- Holds a box speaker beside a robot car's electronics, and forms a link in two of the posts under its camera tower.
- Datum: speaker's middle, level with the top of its ears; x away from the car's centre, y along the car, z up, in mm.
- Speaker: 24 x 42 in plan, z -5 to 6, ears with M2 holes at y ±24. Sound leaves on the outer side at z 4 to 5.2.
- Posts: hexagon, 4.7 across flats, at y ±29. An M2.5 stud passes from the upper post into the lower one.
- Boards end at x -15, the car's deck at x 25.
- Each post brings up to about 5 N of pull when the car is lifted, and 9.4 N sideways if the camera drive stalls.
- Dry; 4,000 a year, for both sides.

Posts and speaker screws lie in one line, only 5 mm apart, so one flat plate can serve both. It is cut from 3 mm 5052, drilled, and clamped between the posts. The tower's load passes straight through its thickness.

The plate is a C round the speaker, open toward the boards. The box goes in from below with 0.3 mm a side, and its ears bear under the plate. At 3 mm thick, the plate ends 1 mm below the sound outlet.

An outer strip 8 mm wide joins the two ends and stops at x 20.3, inside the deck's edge. The inner edge at x -12 stays 3 mm from the boards.

Holes are 2.7 mm for the studs and 2.2 mm for the M2 screws. Between a 3.8 mm screw head and the post's corner about 0.4 mm remains.

The model, in OpenSCAD:

```openscad
// Speaker carrier. Open toward the boards; its origin is the speaker's middle.

$fn = 96;

SIDES = [1, -1];
POST_Y = [6.4, -51.6];
CARRIER_T = 3;
SPEAKER_L = 42;
SPEAKER_W = 24;
SPEAKER_EARS = 48;
CARRIER_HOLES = [
    for (hole = [[POST_Y[0] - POST_Y[1], 2.7], [SPEAKER_EARS, 2.2]], s = SIDES)
        [s * hole[0] / 2, hole[1]]
];

inner = -12;
outer = 20.3;
end = 32.7;
gap = SPEAKER_L / 2 + 0.3;

// x, y and corner radius
half = [
    [outer, end - 8, 1],
    [outer - 8, end, 1],
    [inner + 4, end, 1],
    [inner, end - 4, 1],
    [inner, gap, 1],
    [4, gap, 0.5],
    [4, gap + 5, 0.5],
    [8, gap + 5, 0.5],
    [8, gap, 0.5],
    [SPEAKER_W / 2 + 0.3, gap, 0.5]
];

function xy(p) = [p[0], p[1]];
function unit(v) = v / norm(v);

// The arc that rounds corner p, on the way from point a to point b.
function corner(a, p, b) =
    let (
        r = p[2],
        along = unit(xy(p) - xy(a)),
        on = unit(xy(b) - xy(p)),
        turn = atan2(cross(along, on), along * on),
        start = atan2(along[1], along[0]) - sign(turn) * 90,
        centre = xy(p) - along * r * tan(abs(turn) / 2) - r * [cos(start), sin(start)],
        steps = ceil(abs(turn) / 360 * $fn)
    )
    [for (i = [0 : steps]) centre + r * [cos(start + turn * i / steps), sin(start + turn * i / steps)]];

// A polygon with rounded corners; a point's third number is its own radius.
module outline(points) {
    n = len(points);
    polygon([
        for (k = [0 : n - 1])
            each corner(points[(k + n - 1) % n], points[k], points[(k + 1) % n])
    ]);
}

module carrier() {
    linear_extrude(CARRIER_T)
        difference() {
            outline([
                each half,
                for (k = [len(half) - 1 : -1 : 0]) [half[k][0], -half[k][1], half[k][2]]
            ]);
            for (hole = CARRIER_HOLES)
                translate([0, hole[0]])
                    circle(d = hole[1]);
        }
}

carrier();
```
